- Holds a moulded ABS shell under two press tools. Positions are from the centre of the carrier below; x points to the operator.
- Shell: 82 mm across, centre at x = 4, seated 21 mm deep with its underside 4 mm above the carrier. It must not be scratched, and fingers must be able to lift it out.
- A 5 mm wide fin on the shell's rear runs out to x = -41 and down to 7 mm above the carrier. A wrongly turned shell must not seat.
- Carrier: 104 x 104 mm, flat, M5 threads at (±40, ±40), 4 mm dowels at (0, ±46), standing 6 mm out.
- A key block, 13 x 30 mm, sits on top from x = -51 to -38, with M3 screws at (-45, ±9).
- Press load: 346 N downward.
- One a machine, 20 a year.

Phenolic laminate is kind to the ABS, light on the slide and stiff enough, because the carrier backs the 4 mm floor under the load. It is milled from block.

The pocket is 82.2 mm wide, 0.1 mm a side around the shell, and 21 mm deep in a 25 mm body. A slot 7 mm wide and 19 mm deep at the rear is the only place where the fin can go all the way down, so a turned shell does not seat. Turned half round, it drops its fin into the finger notch, whose floor is 13 mm above the carrier, and its front stays 6 mm too high; turned further off than the slot or the notch allows, it stays standing on top. The fin ends 1 mm above the slot's floor.

A notch in the front wall, 24 mm wide and 12 mm deep with rounded lips, lets a finger reach the shell. The four corners are cut down to 12 mm, so the countersunk M5 screws stay short and their heads lie low. The outline is 100 x 100 mm, with a small step at the rear that carries the key block's full length.

CAD program (CadQuery, mm):

```python
"""Nest."""

import math

import cadquery as cq

SIDES = (-1, 1)
PITCH = {2.5: 0.45, 3: 0.5, 4: 0.7, 5: 0.8, 6: 1.0, 8: 1.25, 12: 1.5}  # M12 x 1.5 is the gland thread of IEC 60423
CLEARANCE = {3: 3.4, 4: 4.5, 5: 5.5, 6: 6.6}  # ISO 273, medium
LEAD_IN = 0.5
REAM_STOCK = 0.2
FRONT_X = 200
NEST_X = 196
NEST_W, NEST_H, NEST_CHAMFER, NEST_LEDGE = 100, 25, 4, 12
NEST_CORNER, NEST_CORNER_R, NEST_SCREW = 18, 4.5, 40
NEST_DOWEL_Y, NEST_DOWEL_D, NEST_DOWEL_L = 46, 4, 12
POCKET_D, POCKET_DEPTH, POCKET_X = 82.2, 21, FRONT_X - NEST_X
NOTCH_W, NOTCH_DEPTH, NOTCH_R, NOTCH_REACH = 24, 12, 5, 10
KEY_L = 13
KEY_W = 30
KEY_PROUD = 1
KEY_SLOT_L = 7
KEY_SCREW_X = 6
KEY_SCREW_Y = 9
FIN_SLOT_W, FIN_SLOT_DEPTH = 7, 19  # under the key block
KEY_X = -NEST_W / 2 - KEY_PROUD

NEST_DOWELS = [(0, s * NEST_DOWEL_Y) for s in SIDES]
KEY_SCREWS = [(KEY_SCREW_X, s * KEY_SCREW_Y) for s in SIDES]

key = cq.Workplane("XY", origin=(KEY_X, 0, 0)).box(KEY_L, KEY_W, NEST_H, centered=(False, True, False))
corners = (
    cq.Workplane("XY", origin=(0, 0, NEST_LEDGE))
    .rarray(NEST_W, NEST_W, 2, 2)
    .rect(2 * NEST_CORNER, 2 * NEST_CORNER)
    .extrude(NEST_H)
    .edges("|Z")
    .fillet(NEST_CORNER_R)
)

# finger notch with rounded lips
lip_y, lip_z = NOTCH_W / 2 + NOTCH_R, NEST_H - NOTCH_R
lip_mid = NOTCH_R * math.sqrt(0.5)
notch = (
    cq.Workplane("YZ", origin=(NEST_W / 2, 0, 0))
    .moveTo(-NOTCH_W / 2, NEST_H - NOTCH_DEPTH)
    .lineTo(NOTCH_W / 2, NEST_H - NOTCH_DEPTH)
    .lineTo(NOTCH_W / 2, lip_z)
    .threePointArc((lip_y - lip_mid, lip_z + lip_mid), (lip_y, NEST_H))
    .lineTo(lip_y, NEST_H + NOTCH_R)
    .lineTo(-lip_y, NEST_H + NOTCH_R)
    .lineTo(-lip_y, NEST_H)
    .threePointArc((-lip_y + lip_mid, lip_z + lip_mid), (-NOTCH_W / 2, lip_z))
    .close()
    .extrude(-NOTCH_REACH)
)

# the only place where the shell's fin can go all the way down
fin_slot = (
    cq.Workplane("XY", origin=(KEY_X + KEY_L, 0, NEST_H))
    .slot2D(2 * KEY_SLOT_L, FIN_SLOT_W)
    .extrude(-FIN_SLOT_DEPTH)
)

# shell pocket
pocket = (
    cq.Workplane("XZ", origin=(POCKET_X, 0, 0))
    .polyline(
        [
            (0, NEST_H),
            (POCKET_D / 2 + LEAD_IN, NEST_H),
            (POCKET_D / 2, NEST_H - LEAD_IN),
            (POCKET_D / 2, NEST_H - POCKET_DEPTH),
            (0, NEST_H - POCKET_DEPTH),
        ]
    )
    .close()
    .revolve(360, (0, 0, 0), (0, 1, 0))
)

nest = (
    cq.Workplane("XY")
    .box(NEST_W, NEST_W, NEST_H, centered=(True, True, False))
    .edges("|Z")
    .chamfer(NEST_CHAMFER)
    .union(key)
    .cut(corners)
    .cut(notch)
    .cut(fin_slot)
    .cut(pocket)
)

# screws
nest = (
    nest.copyWorkplane(cq.Workplane("XY", origin=(0, 0, NEST_LEDGE)))
    .rarray(2 * NEST_SCREW, 2 * NEST_SCREW, 2, 2)
    .cskHole(CLEARANCE[5], 11.2, 90)  # ISO 10642 M5
)

# key block
nest = (
    nest.copyWorkplane(cq.Workplane("XY", origin=(KEY_X, 0, NEST_H)))
    .pushPoints(KEY_SCREWS)
    .hole(3, 9)
    .pushPoints(KEY_SCREWS)
    .hole(3 - PITCH[3], 9 + 3 * PITCH[3])
)

# dowels
dowel_depth = NEST_DOWEL_L / 2 + LEAD_IN
nest = (
    nest.copyWorkplane(cq.Workplane(cq.Plane((0, 0, 0), (1, 0, 0), (0, 0, -1))))
    .pushPoints(NEST_DOWELS)
    .cskHole(NEST_DOWEL_D, NEST_DOWEL_D + 2 * min(LEAD_IN, NEST_DOWEL_D / 10), 90, dowel_depth)
    .pushPoints(NEST_DOWELS)
    .hole(NEST_DOWEL_D - REAM_STOCK, dowel_depth + 1)
)

result = nest
```
